The push bar of a tool trolley is a plain sawn steel tube, 22.2 mm outside and 19.8 mm inside, open at both ends. This piece closes an end so that no hand or sleeve meets the cut edge and no dirt gets in. It is pushed in by hand after the bar has been painted, has to stay put when oily fingers pluck at it, and sees knocks against door frames. Two go on each trolley, 6,000 a year.

Grip without glue or tools calls for something soft and oversize, so the cap is moulded in TPE.

A plug 14 mm long enters the tube. Three rings round it measure 20.6 mm, 0.8 mm more than the bore, and hold it by squeeze. The plug is hollow with a wall of about 2 mm, so it can give as it goes in, and its last 2 mm taper to 18.8 mm to find the hole.

The head is 24 mm across, which covers the tube's edge by 0.9 mm all round, and 4 mm high with a 2.5 mm rounded rim for the palm. The core runs up into it, leaving 2 mm of material there too. Even walls cool evenly and don't sink, but the rim is an exception: where the head meets the plug it is nearly 4 mm thick, so it cools last and may sink a little. The moulder should hold the pressure long enough to feed it; a shallow dip left there would spoil the looks, not the grip.

The part in FreeCAD (millimetres):

```python
"""Handle cap. The head stands on z = 0; the soft plug below has three rings, 0.8 larger than the tube's bore."""

import FreeCAD as App
import Part
from FreeCAD import Vector

TUBE = 22.225
TUBE_WALL = 1.2
CAP_D, CAP_H = 24, 4
CAP_PLUG, CAP_WALL, CAP_RINGS, RING_H = 14, 2, (3, 6.5, 10), 0.3

plug = (TUBE - 2 * TUBE_WALL + 0.8) / 2 - RING_H

rings = [Part.makeTorus(plug + RING_H - 1.2, 1.2, Vector(0, 0, -z)) for z in CAP_RINGS]

profile = [
    (0, CAP_H - CAP_WALL), (plug - CAP_WALL - 0.3, CAP_H - CAP_WALL), (plug - CAP_WALL, -CAP_PLUG),
    (plug - 0.6, -CAP_PLUG), (plug, -CAP_PLUG + 2), (plug, 0), (CAP_D / 2, 0),
    (CAP_D / 2 - 0.1, CAP_H), (0, CAP_H),
]
wire = Part.makePolygon([Vector(x, 0, z) for x, z in profile + profile[:1]])
cap = Part.Face(wire).revolve(Vector(0, 0, 0), Vector(0, 0, 1), 360)

top_edges = [e for e in cap.Edges if e.BoundBox.ZMin > CAP_H - 0.01]
cap = cap.makeFillet(2.5, top_edges)

result = cap.multiFuse(rings)
Part.show(result)
```
